This beam carries one of the two guide rails along which a pen plotter's gantry runs front to back. It rests on cross members 20 mm wide, at 0 to 20 mm and 430 to 450 mm from the frame's front face, and its top must lie 40 mm above them. On the middle of its top come a 12 mm wide rail from 63 to 429 mm, held by five M3 screws in holes on a 25 mm pitch, an M3 stop pin at 61 mm, a belt tensioner whose M5 must slide around 22 mm, and a motor bracket's M5 at 440 mm. A joining strap puts one M5 into the front end, 10 mm above the underside. The gantry weighs up to 9 N, and the belt pulls the tensioner rearward with 80 N, 39 mm above the beam. Make 600 a year for indoor use.

Everything on top is screwed along one line, and the tensioner has to slide along it. That calls for a continuous slot, so the beam is 20 × 40 slotted profile in 6063-T6, stood on edge. The 40 mm side fills the required height and puts the stiff direction under the gantry's weight and the tensioner's tilting pull of 80 × 39 = 3,120 N mm.

The saw cut at 450 mm sets the length over both cross members. The profile has two cores of 4.2 mm, the tapping size for M5, 20 mm apart. The lower one lies 10 mm above the underside, just where the strap's screw arrives, so it is tapped 12 mm deep at the front end. That is the only machining. The beam is anodised black.

The model, in build123d:

```python
"""Side beam. It runs along z with its middle on the origin; its front end lies on z = 225, and y points up."""

from build123d import *

SIDES = (-1, 1)  # left, right
PROFILE = 20
PROFILE_R = 1.5
SLOT_MOUTH, SLOT_LIP, SLOT_WIDE, SLOT_SIDE, SLOT_FLOOR, SLOT_DEEP = 6.2, 1.6, 11, 3.4, 5.6, 6.1
CORE_D = 4.2  # core size of M5
CORE_TAP = 12
CAVITY_WALL, CAVITY_WAIST = 1.8, 6
DEPTH = 450
DOWN = (Align.CENTER, Align.CENTER, Align.MAX)


def profile_section(cells):
    """20 wide and one or two cells high, with a T-slot in each free side of each cell."""
    half = [(SLOT_MOUTH / 2, 0), (SLOT_MOUTH / 2, SLOT_LIP), (SLOT_WIDE / 2, SLOT_LIP), (SLOT_WIDE / 2, SLOT_SIDE), (SLOT_FLOOR / 2, SLOT_DEEP)]
    slot = half + [(-x, y) for x, y in half[::-1]]
    cores = [(k - (cells - 1) / 2) * PROFILE for k in range(cells)]
    mouths = [Location((k * PROFILE / 2, y), k * 90) for y in cores for k in SIDES] + [Location((0, k * cells * PROFILE / 2), 90 + k * 90) for k in SIDES]
    with BuildSketch() as section:
        RectangleRounded(PROFILE, cells * PROFILE, PROFILE_R)
        with Locations(*mouths):
            Polygon(*slot, align=None, mode=Mode.SUBTRACT)
        with Locations(*[(0, y) for y in cores]):
            Circle(CORE_D / 2, mode=Mode.SUBTRACT)
        if cells == 2:  # the cavity between the two cores
            x, y = PROFILE / 2 - CAVITY_WALL, CAVITY_WAIST / 2
            quarter = [(x, y), (SLOT_FLOOR / 2 + SLOT_DEEP - y, y), (SLOT_FLOOR / 2, SLOT_DEEP)]
            upper = quarter + [(-x, y) for x, y in quarter[::-1]]
            Polygon(*upper, *[(-x, -y) for x, y in upper], align=None, mode=Mode.SUBTRACT)
    return section.sketch


def profile(cells, length):
    with BuildPart() as bar:
        extrude(profile_section(cells), amount=length / 2, both=True)
    return bar.part


with BuildPart() as beam:
    add(profile(2, DEPTH))
    with Locations((0, -PROFILE / 2, DEPTH / 2)):
        Cylinder(5 / 2, CORE_TAP, align=DOWN, mode=Mode.SUBTRACT)  # M5 in the lower core, for the front strap

result = beam.part
```
